A floor scrubber trails a wide squeegee, and this piece joins it to two lifting links. Cleaners fit and remove the squeegee without tools. Datum: the lower link pin on the centre line; x rearward, z up, mm.

- Link pins, 8 mm: at the datum and 27 above. The links' cheeks are 61.6 apart and go outside this piece.
- The squeegee's flat top lies at z -22.7. Two M8 knob studs stand up from it at x 142.5, y ±75.
- A 47 mm hose spigot stands on it at x 146.5, y 0.
- The rear blade rises 3 above the top, 27 behind the knobs.
- An M6 hook for the lift wire goes at x 105.5.
- A snagged squeegee tip pulls rearward with 200 N, 400 off centre.
- 400 a year; wet.

Tool-free removal suggests open slots: the squeegee slides in from behind, its studs enter two 9 mm slots, and the knobs clamp it. A hard snag pulls in the direction in which the slots let go.

The piece is one blank of 5 mm S235, laser-cut with two bends. At the front it folds up into cheeks 60 mm apart outside, which leaves 0.8 mm a side inside the links. Behind them a flat neck runs to the fork, so the plate lies flat on the squeegee.

The neck is narrowest at 39 mm. A snag of 200 N × 400 mm = 80 N m, on a section modulus of 5 × 39² / 6 = 1,270 mm³, gives 63 MPa. The fork's middle stops 1.5 mm ahead of the hose spigot, and its tips end at least 11 mm short of the rear blade. Powder coat keeps the water off.

The model, in CadQuery:

```python
"""Yoke. The forked plate whose two open slots take the squeegee's knobs.

Drawn in the machine's coordinates: the brief's datum, the lower link pin, lies at x 362.5, y 0, z 96.7.
"""

import math
import cadquery as cq

SIDES = (-1, 1)
CLEARANCE = {3: 3.4, 4: 4.5, 5: 5.5, 6: 6.6, 8: 9}
PIN_PLAY = 0.3
SWIVEL_HALF = 30
LINK_X, LINK_Z, LINK_LENGTH, LINK_RISE, LINK_PIN = 262, (52, 79), 110, 24, 8
LINK_DX, LINK_DZ = LINK_LENGTH * math.cos(math.radians(LINK_RISE)), LINK_LENGTH * math.sin(math.radians(LINK_RISE))
YOKE_Z, YOKE_T, YOKE_SLOT_X, YOKE_EYE_X, KNOB_PITCH = 74, 5, 505, 468, 150

LINK_PINS = [(LINK_X + LINK_DX, z + LINK_DZ) for z in LINK_Z]
WIRE_HOOK = (YOKE_EYE_X, 0)

x, top, slot = LINK_X + LINK_DX, LINK_Z[1] + LINK_DZ + 11, KNOB_PITCH / 2
wing = [(x + 18, 19.5), (436, 22, 20), (458, 46, 20), (486, 112, 6), (515, 110, 6), (515, slot + 4.5, 3), (YOKE_SLOT_X - 4.5, slot + 4.5, 4.4), (YOKE_SLOT_X - 4.5, slot - 4.5, 4.4), (515, slot - 4.5, 3),
        (513, 52, 6), (480, 30, 10), (476, 15, 2), (484, 14, 2)]

# The bent channel: a floor and two cheeks with rounded tops
inner = SWIVEL_HALF - YOKE_T
channel = (
    cq.Workplane("YZ", origin=(x - 11, 0, 0))
    .polyline([
        (-SWIVEL_HALF, top), (-SWIVEL_HALF, YOKE_Z), (SWIVEL_HALF, YOKE_Z), (SWIVEL_HALF, top),
        (inner, top), (inner, YOKE_Z + YOKE_T), (-inner, YOKE_Z + YOKE_T), (-inner, top),
    ])
    .close()
    .extrude(29)
    .edges("|X").edges("<<Z[1]").fillet(YOKE_T)
    .edges("|X").edges("<Z").fillet(2 * YOKE_T)
    .faces(">Z").edges("<X").fillet(10)
    .faces(">Z").edges(">X").fillet(16)
)

# One half of the fork, rounded corner by corner, then mirrored
fork = (
    cq.Workplane("XY", origin=(0, 0, YOKE_Z))
    .polyline([(x + 18, 0), *[corner[:2] for corner in wing], (wing[-1][0], 0)])
    .close()
    .extrude(YOKE_T)
)
for u, v, radius in wing[1:]:
    fork = fork.edges(cq.selectors.NearestToPointSelector((u, v, YOKE_Z + YOKE_T / 2))).fillet(radius)
fork = fork.mirror("XZ", union=True)

result = (
    channel.union(fork)
    .copyWorkplane(cq.Workplane("XZ", origin=(0, -SWIVEL_HALF, 0)))
    .pushPoints(LINK_PINS)
    .hole(LINK_PIN + PIN_PLAY)
    .copyWorkplane(cq.Workplane("XY", origin=(0, 0, YOKE_Z + YOKE_T)))
    .pushPoints([WIRE_HOOK])
    .hole(CLEARANCE[6])
    .copyWorkplane(cq.Workplane("XY", origin=(0, 0, YOKE_Z + YOKE_T)))
    .pushPoints([(501, s * 98) for s in SIDES])
    .hole(9)
)
```
